- Takes the drive from a small brass pinion and passes it to the shaft piece that it sits on, in a toy-sized gearbox.
- Datum: the case's middle plane, measured along the axis.
- Driving pinion: 10 teeth, module 0.4, 20°, profile shift +0.4, axis 7.6 mm away, teeth from 1 to 4.4 mm.
- Seat: knurled, 3 mm in diameter, from a shoulder at 1.5 to 4.4 mm.
- Case floor at 4.5 mm; free radius 6.2 mm.
- A neighbouring hub, 9.5 mm in diameter on an axis 7.6 mm away, reaches up to 2.2 mm.
- The worm, 4.8 mm in diameter, lies square to the axis in the middle plane; it reaches up to 2.4 mm and comes within 3.3 mm of the axis.
- Ratio 2.8; 152 rpm; 15 mN m at stall.
- Greased and enclosed; quiet running is welcome.
- 300 pieces a year.

A ratio of 2.8 on 10 teeth gives 28. The pinion's +0.4 shift is answered with −0.4, which keeps the centres at 7.6 mm, and the teeth are thinned by 0.05 mm for backlash.

Acetal runs quietly on brass. The stall load is 15/5.6 = 2.7 N on a 1.5 mm rim, about 15 MPa with a form factor of 0.3. The wheel is turned from rod and hobbed, since 300 a year don't pay for a mould.

The rim has to pass the end of the neighbouring hub and the side of the worm, so it lies from 2.8 to 4.3 mm: 0.6 mm clear of the hub, 0.4 mm clear of the worm and 0.2 mm from the floor. A seat only 1.5 mm long is short for a wheel 11.7 mm across. A boss of 5 mm diameter and 1.3 mm length therefore runs back to the shoulder and nearly doubles the grip. It passes the big hub with 0.35 mm to spare.

The bore is 2.95 mm, a press fit on the knurl, with a lead-in at the boss end.

The model, in build123d:

```python
"""Idler wheel. z = 0 is the rim's face by the case floor, 4.3 mm from the middle plane; z runs back toward that plane."""

from math import acos, cos, degrees, pi, radians, sin, tan
from build123d import *

MODULE, PRESSURE_ANGLE, SHIFT, BACKLASH = 0.4, 20, 0.4, 0.05
WHEEL_TEETH = 28
WHEEL_BORE = 2.95
IDLER_W = 1.5
IDLER_HUB_D, IDLER_HUB_L = 5, 1.3
LEAD_IN = 0.3
ON_AXIS = (Align.CENTER, Align.CENTER, Align.MIN)


def toward(start, length, angle):
    return (start[0] + length * cos(radians(angle)), start[1] + length * sin(radians(angle)))


def tip_radius(teeth, shift=0):
    return MODULE * (teeth / 2 + 1 + shift)


def gear_face(teeth, shift=0, backlash=0):
    """Involute teeth, the first on +x."""
    pitch, angle = MODULE * teeth / 2, radians(PRESSURE_ANGLE)
    base, tip, root = pitch * cos(angle), tip_radius(teeth, shift), pitch - MODULE * (1.25 - shift)
    half_at_base = (MODULE * (pi / 2 + 2 * shift * tan(angle)) - backlash) / (2 * pitch) + tan(angle) - angle
    radii = [base + (tip - base) * part for part in (0, 0.1, 0.35, 0.65, 1)]
    flank = [(r, degrees(half_at_base - tan(acos(base / r)) + acos(base / r))) for r in radii]
    foot, step = flank[0][1], 360 / teeth
    with BuildSketch(mode=Mode.PRIVATE) as face:
        with BuildLine():
            for middle in (i * step for i in range(teeth)):
                rising, falling = ([toward((0, 0), r, middle + way * half) for r, half in flank] for way in (-1, 1))
                Line(toward((0, 0), root, middle - foot), rising[0])
                Spline(*rising)
                ThreePointArc(rising[-1], toward((0, 0), tip, middle), falling[-1])
                Spline(*falling)
                Line(falling[0], toward((0, 0), root, middle + foot))
                ThreePointArc(*[toward((0, 0), root, middle + a) for a in (foot, step / 2, step - foot)])
        make_face()
    return face.sketch


with BuildPart() as wheel:
    extrude(gear_face(WHEEL_TEETH, -SHIFT, BACKLASH), amount=IDLER_W, dir=(0, 0, 1))
    Cylinder(IDLER_HUB_D / 2, IDLER_W + IDLER_HUB_L, align=ON_AXIS)
    with Locations((0, 0, IDLER_W + IDLER_HUB_L)):
        CounterSinkHole(WHEEL_BORE / 2, WHEEL_BORE / 2 + LEAD_IN, counter_sink_angle=90)

result = wheel.part
```
